Four of these soft mounts, 40 x 51 mm apart, hang the motor and loaded rotor of a bench centrifuge, 0.15 kg in all, so that an uneven load does not walk the machine across the bench. Each sits on a plastic post, 6.0 mm thick at its free end and 6.2 mm at its root, between two flat faces 9.6 mm apart, and midway between them it carries a 1.2 mm steel plate by a 12 mm hole with a rim 17 mm across. Imbalance pulls round with up to 4 N, 110 times a second; straight sway must have its natural frequency below 75 Hz, and the plate may move freely by at most 1.5 mm along or across the post, at 4 to 40 °C in the room and beside a warm motor, with 120,000 mounts needed a year.

The mount must run softly and stop firmly. For 75 Hz, each mount may have a stiffness of at most 0.15 × 471² / 4 ≈ 8,300 N/m.

So thin lips do the carrying. They are 0.8 mm thick and lean in at 45 degrees to a 6 mm bore at each end, where they can bend. The mount is 10 mm high in a 9.6 mm gap, which squeezes each lip by 0.2 mm. A thick ring, 15 mm across with a 9 mm bore, meets the end faces after 1.2 mm and the post after about 1.4 mm. Its groove, 1.2 mm wide and 12 mm across, holds the plate.

I choose silicone of 20 Shore A, because its stiffness changes little with temperature. It also folds through the plate's hole. It is pressed round a loose core pin and stripped off, which stretches the lips from 6 to 9 mm. The stiffness is to be tested.

The part in CadQuery (millimetres):

```python
"""Damper. Grommet, 20 Shore A. Its thin lips carry the plate, so that the drive rings below 75 Hz; its thick ring stops the sway."""

import cadquery as cq

PLATE_T = 1.2
MOUNT_HOLE = 12
DAMPER_H, DAMPER_BORE_R, POST_D, POST_L, BUMP = 10, 4.5, 6, 9.6, 1.2

groove, end, post, ring, bump = PLATE_T / 2, DAMPER_H / 2, POST_D / 2, MOUNT_HOLE / 2 + 1.5, POST_L / 2 - BUMP
half = [(MOUNT_HOLE / 2, groove), (ring, groove), (ring, bump), (ring - 1, bump), (5.3, 2.2),
        (5.3, 3.4), (post + 0.7, end), (post, end), (post, end - 0.4), (DAMPER_BORE_R, 3.1)]
damper = (
    cq.Workplane("XZ")
    .polyline(half + [(r, -z) for r, z in reversed(half)])
    .close()
    .revolve(360, (0, 0, 0), (0, 1, 0))
)

result = damper
```
